A short strut carries the push from a caulking gun's trigger to its drive plate.

Datum: the trigger's drive pin with the trigger open; x forward, z up.
- Drive pin: 5.8 mm rivet between cheeks 18 mm apart. Its rear must stay bare, because it stops against a frame wall 2.9 mm behind the pin's centre.
- Drive plate: flat steel face at x = 12, its tail 14 mm wide. The push should land about 1 mm above the datum.
- A 3 mm guide pin, knurled, fixes into the strut. Its line passes x = 13.8, z = 5, and falls 4° toward the front.
- The strut rocks 13.5° on the plate, under up to 1,830 N, for about 11,700 strokes.
- It must not drop off the rivet during assembly.
- 100,000 a year.

The push lands on one small line that rocks under load, so this part is hardened steel. Its outline is the same all along the rivet's axis but for two widths, which suits pressing and sintering. Only the guide pin's hole is drilled.

A nose of 3.5 mm radius and 9 mm width rolls on the plate instead of scraping it. The eye is 17.4 mm wide, so it fills the 18 mm fork and stays straight.

The eye cannot close behind the rivet, since the rivet itself must touch the frame. It ends 1.8 mm behind the centre, leaving the rivet 1.1 mm proud. Between the rounded horns the opening is about 5.6 mm, just less than the 5.8 mm rivet, so they still hold it.

A boss above the nose takes the guide pin in a 3 mm hole, 5 mm deep and sloped 4°. The knurl makes up for movement in hardening.

The part in FreeCAD (millimetres):

```python
"""Drive link.

Here x runs rearward, against the brief's, and z up. The brief's datum, the drive pin, lies at x = 43.02, z = -20.52.
"""

from math import cos, radians, sin
import FreeCAD as App
import Part
from FreeCAD import Vector


def polar(start, length, angle):
    """The (x, z) that lies length from start, at angle above +x."""
    return start[0] + length * cos(radians(angle)), start[1] + length * sin(radians(angle))


PIVOT = (35.5, -30.5)
DRIVE_ARM, DRIVE_LEAN = 12.5, 37  # the arm is kept short, for the thrust
DRIVE_PIN = polar(PIVOT, DRIVE_ARM, 90 - DRIVE_LEAN)
TRIGGER_W = 25
CHEEK = 3.5
RIVET_HOLE = 6
PLATE_X, PLATE_T = 31, 3.5
PLATE_PASS_Z = -15.5
LINK_W, LINK_NOSE_R, LINK_FACE_X = 9, 3.5, 33.2
LINK_EYE_D, LINK_HORN = 10.4, 1.8  # the eye is open at the back
LINK_EYE_W = TRIGGER_W - 2 * CHEEK - 0.6  # it fills the trigger's fork
LINK_NOSE = (PLATE_X + LINK_NOSE_R, -19.3)
LINK_BODY = [(LINK_FACE_X, -21, 1), (LINK_FACE_X, -12, 1), (39, -11.6, 2), (DRIVE_PIN[0], -17.5, 0), (DRIVE_PIN[0], -24, 0),
             (LINK_NOSE[0], -22.7, 0)]
GUIDE_AT, GUIDE_SLOPE = (PLATE_X - PLATE_T / 2, PLATE_PASS_Z), 4  # nearly level, since it dips in the stroke
GUIDE_AHEAD = 14
GUIDE_L = 23
SOCKET_D = 3
GUIDE_CROWN = polar(GUIDE_AT, -GUIDE_AHEAD, GUIDE_SLOPE)


def outline(corners, width):
    """A plate bounded by straight lines with rounded corners."""
    points = [Vector(x, -width / 2, z) for x, z, _ in corners]
    plate = Part.Face(Part.makePolygon(points + points[:1])).extrude(Vector(0, width, 0))
    for x, z, radius in corners:
        if radius:
            corner = Vector(x, 0, z)
            edge = min(plate.Edges, key=lambda e: e.CenterOfMass.distanceToPoint(corner))
            plate = plate.makeFillet(radius, [edge])
    return plate


def spot(at, diameter, width):
    """A round disc."""
    return Part.makeCylinder(diameter / 2, width, Vector(at[0], -width / 2, at[1]), Vector(0, 1, 0))


def link_blank():
    """The drive link as sintered: a rounded nose, a boss for the guide pin, and an eye that holds the rivet by its horns."""
    horn_x = DRIVE_PIN[0] + LINK_HORN
    opening = Part.makeBox(LINK_EYE_D, 2 * LINK_EYE_W, LINK_EYE_D,
                           Vector(horn_x, -LINK_EYE_W, DRIVE_PIN[1] - LINK_EYE_D / 2))
    blank = (
        outline(LINK_BODY, LINK_W)
        .fuse(spot(LINK_NOSE, 2 * LINK_NOSE_R, LINK_W))
        .fuse(spot(DRIVE_PIN, LINK_EYE_D, LINK_EYE_W))
        .cut(spot(DRIVE_PIN, RIVET_HOLE, 2 * LINK_EYE_W))
        .cut(opening)
        .removeSplitter()
    )
    horns = [
        e for e in blank.Edges
        if e.BoundBox.YLength > LINK_W and e.BoundBox.ZLength < 0.01 and abs(e.CenterOfMass.x - horn_x) < 0.001
    ]
    return blank.makeFillet(LINK_HORN / 3, horns)


socket = Part.makeCylinder(SOCKET_D / 2, GUIDE_L, Vector(GUIDE_CROWN[0], 0, GUIDE_CROWN[1]),
                           Vector(cos(radians(GUIDE_SLOPE)), 0, sin(radians(GUIDE_SLOPE))))

result = link_blank().cut(socket)
Part.show(result)
```
